Two joints of a board feeder's stand are locked by hand with this part, 8,000 a year. Measured from the face under its head, it passes a 17 mm bore and pulls on an M16 thread that lies 49 to 73 mm down in one joint and 67 to 81.8 mm down in the other, where the hole ends at 87.5 mm; a loose 10 mm bar through the head turns it, and the pull reaches 7 kN. After one 2 mm turn of slack it must also push the outer casting off its cone, against a shoulder 36.5 mm under the head with a 25 mm recess below it.

One bolt can serve both joints if its shank suits the deeper thread. At 85 mm it runs right through that thread and stops 2.5 mm short of the hole's end. Under 7 kN an M16 thread's 157 mm² carries 45 MPa, so free-cutting steel is enough. It is turned from bar and chrome plated.

To lift the casting, I cut a standard circlip groove, 15.2 mm across, from 39.5 to 40.6 mm under the head. A circlip there with a 1 mm washer on it leaves 2 mm to the shoulder, which is one turn. Both fit in the 25 mm recess.

The head is 25 mm across, so it covers the 17 mm bore, and 51 mm long with a rounded end. The cross hole is 10.2 mm, 36 mm up, and lets the bar slide.

CAD program (FreeCAD, mm):

```python
"""T-bolt."""

import math

import FreeCAD as App
import Part
from FreeCAD import Vector

CIRCLIPS = {8: (7.6, 0.8, 1.5, 3), 10: (9.6, 1, 1.7, 3), 12: (11.5, 1, 1.7, 3), 16: (15.2, 1, 2.2, 3.7), 25: (23.9, 1.2, 3, 4.4), 63: (60, 2, 6.2, 7.6)}  # DIN 471: groove, thickness, width, lug
T_HEAD, T_HEAD_L, T_HOLE = 25, 51, 36
T_BOLT_L = 85
LIFT_RING = 39.5
TOMMY_D = 10


def ring_groove(body, d, z):
    """A DIN 471 groove from z upward."""
    groove, t, *_ = CIRCLIPS[d]
    return body.cut(make_ring(groove, d + 2, t + 0.1).translated(Vector(0, 0, z)))


def t_profile(d, length, head):
    """z from the face under the head."""
    corner = head / 2 - 1.5
    side = Part.makePolygon([
        Vector(0, 0, -length),
        Vector(d / 2 - 1.3, 0, -length),
        Vector(d / 2, 0, 1.3 - length),
        Vector(d / 2, 0, 0),
        Vector(head / 2, 0, 0),
        Vector(head / 2, 0, T_HEAD_L - corner),
    ])
    inset = corner * (1 - math.sqrt(0.5))
    arc = Part.Arc(
        Vector(head / 2, 0, T_HEAD_L - corner),
        Vector(head / 2 - inset, 0, T_HEAD_L - inset),
        Vector(head / 2 - corner, 0, T_HEAD_L),
    ).toShape()
    top = Part.makePolygon([
        Vector(head / 2 - corner, 0, T_HEAD_L),
        Vector(0, 0, T_HEAD_L),
        Vector(0, 0, -length),
    ])
    return Part.Face(Part.Wire(side.Edges + [arc] + top.Edges))


def t_handle(d, length, head, hole):
    bolt = t_profile(d, length, head).revolve(Vector(0, 0, 0), Vector(0, 0, 1), 360)
    bore = Part.makeCylinder(hole / 2, 2 * head, Vector(-head, 0, T_HOLE), Vector(1, 0, 0))
    return bolt.cut(bore)


def make_ring(inside, outside, height):
    """A plain ring from z = 0 upward, which cuts the groove."""
    return Part.makeCylinder(outside / 2, height).cut(Part.makeCylinder(inside / 2, height))


bolt = t_handle(16, T_BOLT_L, T_HEAD, TOMMY_D + 0.2)
result = ring_groove(bolt, 16, -LIFT_RING - 1.1)
Part.show(result)
```
